- The hardest-worked pinion in a servo: it drives the output gear at 3.3:1.
- Measured from the gear axis, z up from the pinion's lower end, in mm.
- Output gear: 33 teeth, module 0.5, 20°, shift −0.35; 10.8 from the axis, z −0.3 to 3.6.
- It is driven by a steel wheel on the same axis, z 3.9–5.9, fixed to it for good.
- Both turn on a fixed, ground 2 mm pin. The lower end runs against another gear's end face; a bush face stands at z 6.1.
- On the side away from the output gear, a turning part comes within 3.7 of the axis.
- Stall: 0.77 N·m and 296 N at the teeth. Speed up to 367 rpm, greased.
- Free play at the output matters.
- 50,000 a year.

The ratio gives ten teeth. Shifted outward by 0.45 module, they are about 0.95 mm thick at the foot and leave 1.09 mm of metal between root and bore. With 296 N at the tip over 3.6 mm of shared face, the foot sees about 435 MPa, so the pinion is case-hardened 16MnCr5.

It is turned, reamed and then hobbed on its own bore, so the teeth run true to the pin. The bore is 2.02 mm, only 0.02 mm over the pin, to limit play. A 60° funnel at each end leads the pin in.

The teeth run the full length. Over the last 2 mm they are turned down from 6.3 to 5.4 mm, and this stub presses into a matching toothed hole in the wheel. All ten flanks then share the torque, and the step sets the wheel's height. Stub and thrust face are ground after hardening.

The model, in OpenSCAD:

```openscad
// Third pinion, drawn upside down: z = 0 is the stub's end, which in the servo is the upper end, at the brief's z 5.9.

$fn = 96;
eps = 0.01;

LEAD_IN = 0.3;
WHEEL_FACE = 2;

// The pinion's gear
MODULE = 0.5;
TEETH = 10;
SHIFT = 0.45;
TIP = 6.3;
FACE = 3.9;
ANGLE = 20;
BACKLASH = 0.01;
ROOT_ROUND = 0.3;  // in modules

STUB_D = 5.4;
STUB_LENGTH = WHEEL_FACE;
STUB_CHAMFER = 0.15;
PINION_BORE = 2.02;
BORE_MOUTH = 2.36;  // the lead-in for a pin
MOUTH_ANGLE = 60;
SMALL_CHAMFER = 0.1;

top = STUB_LENGTH + FACE;
pitch_r = MODULE * TEETH / 2;
root_d = MODULE * (TEETH - 2.5 + 2 * SHIFT);

function polar(radius, angle) = radius * [cos(angle), sin(angle)];

function degrees(radians) = radians * 180 / PI;

// Half the angle that an involute tooth covers at a radius.
function half_tooth(radius) =
    let (
        thickness = MODULE * (PI / 2 + 2 * SHIFT * tan(ANGLE)) - BACKLASH,
        roll = acos(min(pitch_r * cos(ANGLE) / radius, 1))
    )
    degrees(thickness / (2 * pitch_r) + tan(ANGLE) - tan(roll)) - ANGLE + roll;

// Points on the arc from a through b to c, less than a half circle, without c itself.
function arc(a, b, c, steps) =
    let (
        u = b - a,
        v = c - a,
        d = 2 * cross(u, v),
        centre = a + [v.y * (u * u) - u.y * (v * v), u.x * (v * v) - v.x * (u * u)] / d,
        r = norm(a - centre),
        start = atan2(a.y - centre.y, a.x - centre.x),
        sweep = sign(d) * 2 * asin(min(norm(v) / (2 * r), 1))
    )
    [for (i = [0 : steps - 1]) centre + polar(r, start + sweep * i / steps)];

// A gear's outline with round roots and a tooth on +X.
module teeth(tip = TIP) {
    tip_r = tip / 2;
    root_r = root_d / 2;
    foot_r = max(root_r + ROOT_ROUND * MODULE, pitch_r * cos(ANGLE));
    middle_r = (foot_r + tip_r) / 2;
    foot = half_tooth(foot_r);
    waist = half_tooth(middle_r);
    crest = half_tooth(tip_r);
    step = 360 / TEETH;

    polygon([
        for (k = [0 : TEETH - 1])
            let (middle = k * step)
            each concat(
                arc(polar(foot_r, middle - foot), polar(middle_r, middle - waist), polar(tip_r, middle - crest), 12),
                arc(polar(tip_r, middle - crest), polar(tip_r, middle), polar(tip_r, middle + crest), 8),
                arc(polar(tip_r, middle + crest), polar(middle_r, middle + waist), polar(foot_r, middle + foot), 12),
                arc(polar(foot_r, middle + foot), polar(root_r, middle + step / 2), polar(foot_r, middle + step - foot), 24)
            )
    ]);
}

// A lead-in from z = 0 up.
module funnel(mouth, throat, angle = 90) {
    height = (mouth - throat) / 2 / tan(angle / 2);
    translate([0, 0, -eps])
        cylinder(h = height + eps, r1 = mouth / 2 + eps * tan(angle / 2), r2 = throat / 2);
}

// A pinion's turned outline, from the stub's end.
module pinion_profile() {
    polygon([
        [0, 0],
        [STUB_D / 2 - STUB_CHAMFER, 0],
        [STUB_D / 2, STUB_CHAMFER],
        [STUB_D / 2, STUB_LENGTH],
        [TIP / 2, STUB_LENGTH],
        [TIP / 2, top - SMALL_CHAMFER],
        [TIP / 2 - SMALL_CHAMFER, top],
        [0, top],
    ]);
}

difference() {
    intersection() {
        rotate_extrude() pinion_profile();
        translate([0, 0, -eps])
            linear_extrude(height = top + 2 * eps)
                teeth(TIP + SMALL_CHAMFER / 2);
    }
    translate([0, 0, -eps])
        cylinder(h = top + 2 * eps, d = PINION_BORE);
    funnel(BORE_MOUTH, PINION_BORE - LEAD_IN, MOUTH_ANGLE);
    translate([0, 0, top])
        rotate([180, 0, 0])
            funnel(BORE_MOUTH, PINION_BORE - LEAD_IN, MOUTH_ANGLE);
}
```
